The robot's camera mast is a steel tube, 25 mm across with a 1.5 mm wall. It stands upright on a round aluminium shelf of 3 mm sheet, and we need the piece that joins the two.

Heights are from the shelf's top. Somebody may push the mast sideways with 100 N at 286 mm, from any side; the weight on the mast is only a few kilograms. The mast should stand without a wobble and come out with a hand tool, leaving the joint to the shelf alone. The shelf can be drilled as you need and is reached from below. Other equipment leaves a circle of 55 mm radius round the mast's axis.

Offices and laboratories, in plain view. We need 25 a year.

The push puts 100 × 0.286 = 29 N m into a thin sheet, so the foot has to spread it. A flange 100 mm across and 8 mm thick uses most of the free circle. Four M5 screws come up through the shelf on an 84 mm circle. When the push points at one of them, the opposite screw sees at most about 29 / 0.084 = 345 N, even if it resists alone. The flange is tapped, so no nuts are needed, and a 10 mm screw ends inside it.

The hub is 38 mm across and 42 mm high in all, with a 25.1 mm bore. Two M5 set screws, one above the other at 17 and 34 mm, press the tube against the far wall. That takes up the 0.1 mm of play along the hub, and loosening them frees the mast. The wall is 6.4 mm thick, enough for their threads.

The whole is round, so it is turned from 6061-T6 bar, then drilled, tapped and anodised black.

The model, in CadQuery:

```python
"""Mast foot."""

import cadquery as cq

LEAD_IN = 0.5
TUBE_D = 25
TUBE_BORE = TUBE_D + 0.1
FOOT_D, FOOT_T, FOOT_HUB, FOOT_H, FOOT_PCD = 100, 8, 38, 42, 84

FOOT_SET_ZS = (FOOT_T + 9, FOOT_H - 8)

foot = (
    cq.Workplane("XY")
    .circle(FOOT_D / 2)
    .extrude(FOOT_T)
    .faces("<Z or >Z")
    .edges()
    .chamfer(LEAD_IN)
    .faces(">Z")
    .workplane(origin=(0, 0, 0))
    .circle(FOOT_HUB / 2)
    .extrude(FOOT_H - FOOT_T)
    .faces(">Z")
    .edges()
    .chamfer(1)
    .faces(">Z")
    .workplane(origin=(0, 0, 0))
    .hole(TUBE_BORE)
    .faces("<Z or >Z")
    .edges(cq.selectors.RadiusNthSelector(0))
    .chamfer(LEAD_IN)
    .faces(">Z")
    .workplane(origin=(0, 0, 0))
    .polarArray(FOOT_PCD / 2, 45, 360, 4)
    .hole(5)
)

set_screws = (
    cq.Workplane("XZ", origin=(0, FOOT_HUB / 2, 0))
    .pushPoints([(0, z) for z in FOOT_SET_ZS])
    .circle(5 / 2)
    .extrude(FOOT_HUB / 2)
)

result = foot.cut(set_screws)
```
